From the ankle axle of a leg brace, take x forward, y up, and depth outward from the joint's back face. This part joins the shank's steel bar to the ankle. The bar is 16 mm wide and 5 thick, with its two long inner edges bevelled 2 mm at 45 degrees; its end is at y = 30.5, its inner face at depth 5.4, and M4 screws enter it from behind at y = 36.5 and 47.5. A 12 mm axle nut comes through from the back, with a flange 15 mm across, 13 over its flats and 1.5 thick. On it swings a 3 mm stirrup, centred at depth 6, between 0.5 mm washers of 22 mm. An M5 x 16 set screw at x = 13.5 stops the stirrup from above with up to 4.8 kN, which is 60 Nm about the axle when its tip bears at x = 12.6. A cover closes the joint at depth 8.03, with an M5 screw at y = 18 and a spring duct behind x = -11.5. Yearly need is 100, worn in sweat and rain.

All 60 Nm passes from the set screw into the bar through this piece, and the walls beside the bar are only 2.5 mm thick. I therefore mill it from 420 stainless, harden it, and grind the axle bore.

The bar sits in a channel 5 mm deep. Under load it pries on the walls near the open end, so their roots are rounded to R2 and the mouth flares by 6 degrees. The screw holes are countersunk from the back.

The set screw runs in a lug 15 mm tall and 8.5 wide. Its thread lies at depth 6, in the stirrup's middle plane, so the 4.8 kN doesn't twist the stirrup. A cross hole takes a plastic pellet that brakes the thread.

The plate behind the stirrup is 3.97 mm thick, with a flat-sided recess that keeps the nut from turning. A spigot of 8.96 mm round the upper cover screw takes the cover's share of the axle load.

The model, in CadQuery:

```python
"""Ankle upper part."""

import math
import cadquery as cq

SYSTEM = 16  # width of the bar seat
SEAT_WIDE, SEAT_LONG, SEAT_FLOOR, SEAT_TOP = 21, 24, 5.4, 10.4  # depths
SEAT_HOLES = (6, 17)
SEAT_ROOT, RELIEF_R, RELIEF_AT, MOUTH_AT, MOUTH_FLARE, MOUTH_R = 2, 2.6, 0.3, 22, 6, 30
ANCHOR_THICK = 5
ANKLE_SEAT = (0, 30.5)
PLAY = 0.04
LEAD_IN = 0.3
CLEARANCE, SINK = {3: 3.4, 4: 4.5, 5: 5.5}, {3: 6.4, 4: 8.5, 5: 10.2}
SHIM, SIDE_PLAY = 0.5, 0.03  # the sliding washers are picked from 0.4 to 0.6 thick, so that no more play is left
FLANGE = 1.5
STIRRUP_AT = 4.5
STIRRUP_THICK = 3
STIRRUP_MID = STIRRUP_AT + STIRRUP_THICK / 2
ANKLE_PLATE = STIRRUP_AT - SIDE_PLAY - SHIM
ANKLE_BLOCK = STIRRUP_AT + STIRRUP_THICK + SIDE_PLAY + SHIM
ANKLE_SCREW = (0, 18)
SPIGOT_D = 9
ANKLE_AXLE = 12
ANKLE_FLANGE = 15
ANKLE_FLATS = 13
LUG_BACK, LUG_FRONT, LUG_BOTTOM, LUG_TOP, ANKLE_SHOULDER, ANKLE_ROOF = 8.8, 17.3, 8, 23, 27.5, 12
STOP_X = 13.5
STOP_LEVEL = STIRRUP_MID
PELLET_AT = 14
PELLET_D = 2


def polar(r, degrees, about=(0, 0)):
    return about[0] + r * math.cos(math.radians(degrees)), about[1] + r * math.sin(math.radians(degrees))


def layer(corners, low, high):
    """A slab between two levels, its outline through corners (x, y) or (x, y, radius)."""
    spots, bends = [cq.Vector(c[0], c[1]) for c in corners], []
    for k, (p, c) in enumerate(zip(spots, corners)):
        if len(c) < 3:
            bends.append((p,))
            continue
        a, b = (spots[k - 1] - p).normalized(), (spots[(k + 1) % len(spots)] - p).normalized()
        r, half = c[2], a.getAngle(b) / 2
        reach = r / math.tan(half)
        bends.append((p + a * reach, p + (a + b).normalized() * (r * (1 / math.sin(half) - 1)), p + b * reach))
    last = bends[-1][-1]
    outline = cq.Workplane("XY", origin=(0, 0, low)).moveTo(last.x, last.y)
    for bend in bends:
        if (bend[0] - last).Length > 1e-6:
            outline = outline.lineTo(bend[0].x, bend[0].y)
        if len(bend) > 1:
            outline = outline.threePointArc((bend[1].x, bend[1].y), (bend[2].x, bend[2].y))
        last = bend[-1]
    return outline.close().extrude(high - low)


def channel_outline():
    """A bar seat's channel with its corner reliefs, run on past the bell mouth."""
    half, past = SYSTEM / 2, 8
    wall = [(half, RELIEF_AT - RELIEF_R, RELIEF_R), (half, MOUTH_AT, MOUTH_R), polar(past, 90 - MOUTH_FLARE, (half, MOUTH_AT))]
    side = [(half - 2 * RELIEF_R, RELIEF_AT + 1), (half - 2 * RELIEF_R, RELIEF_AT - RELIEF_R, RELIEF_R), *wall]
    return [*side, *((-x, *rest) for x, *rest in side[::-1])]


def bar_seat():
    """The channel of a 16 mm bar seat, square at the end that the bar butts on."""
    butt = cq.Workplane("XY", origin=(0, 0, SEAT_FLOOR)).box(
        SYSTEM - 2 * RELIEF_R, 2 * RELIEF_R, ANCHOR_THICK + 1, centered=(True, False, False)
    )
    return (
        layer(channel_outline(), SEAT_FLOOR, SEAT_TOP + 1)
        .faces("<Z")
        .edges()
        .filter(lambda e: abs(e.Center().x) > 1)
        .fillet(SEAT_ROOT)
        .union(butt)
    )


def from_below(x, y, z):
    """A workplane that looks down, so that holes run up from it."""
    return cq.Workplane(cq.Plane(origin=(x, y, z), xDir=(-1, 0, 0), normal=(0, 0, -1)))


half, seat_end = SEAT_WIDE / 2, ANKLE_SEAT[1] + SEAT_LONG
stem = [(LUG_FRONT, LUG_TOP, 1), (half, LUG_TOP, 1.7), (half, seat_end, 1.5), (-half, seat_end, 1.5)]
lug = [(LUG_BACK, LUG_BOTTOM, 2), (LUG_FRONT, LUG_BOTTOM)]

part = (
    layer([*stem, (-half, -11.5, 10), (half, -11.5, 10), (half, LUG_BOTTOM, 1.7), lug[1]], 0, ANKLE_PLATE)
    .union(layer([*stem, (-half, ANKLE_ROOF, 1), (LUG_BACK, ANKLE_ROOF, 1.7), *lug], ANKLE_PLATE, ANKLE_BLOCK))
    .union(layer([*stem, (-half, ANKLE_SHOULDER, 1.5), (LUG_BACK, ANKLE_SHOULDER, 1.7), *lug], ANKLE_BLOCK, SEAT_TOP))
)

# the cover hands its share of the axle's load to this spigot
spigot = (
    cq.Workplane("XY", origin=(*ANKLE_SCREW, ANKLE_BLOCK))
    .circle((SPIGOT_D - PLAY) / 2)
    .extrude(SEAT_TOP - ANKLE_BLOCK)
)
part = part.union(spigot)

# recess for the bearing nut's flange; the flats keep the nut from turning
recess = cq.Workplane("XY").rect(ANKLE_FLATS + 0.1, ANKLE_FLANGE + 1).extrude(FLANGE).edges("|Z").fillet(1.7)
part = part.cut(recess).cut(bar_seat().translate((*ANKLE_SEAT, 0)))

# two holes for M4 screws, countersunk from the back
part = (
    part.copyWorkplane(from_below(*ANKLE_SEAT, 0))
    .pushPoints([(0, y) for y in SEAT_HOLES])
    .cskHole(CLEARANCE[4], SINK[4], 90)
)

# axle bore with its lead-in
part = (
    part.copyWorkplane(from_below(0, 0, FLANGE))
    .pushPoints([(0, 0)])
    .cskHole(ANKLE_AXLE, ANKLE_AXLE + 2 * LEAD_IN, 90)
)

# cover screw and pellet, from the top
top = cq.Workplane("XY", origin=(0, 0, SEAT_TOP))
part = part.copyWorkplane(top).pushPoints([ANKLE_SCREW]).hole(5)
part = part.copyWorkplane(top).pushPoints([(STOP_X, PELLET_AT)]).hole(PELLET_D, SEAT_TOP - STOP_LEVEL)

# stop, up the leg
stop = (
    cq.Workplane("XZ", origin=(STOP_X, LUG_BOTTOM - 3, STOP_LEVEL))
    .circle(5 / 2)
    .extrude(-(LUG_TOP + 2 - (LUG_BOTTOM - 3)))
)
part = part.cut(stop)

result = part
```
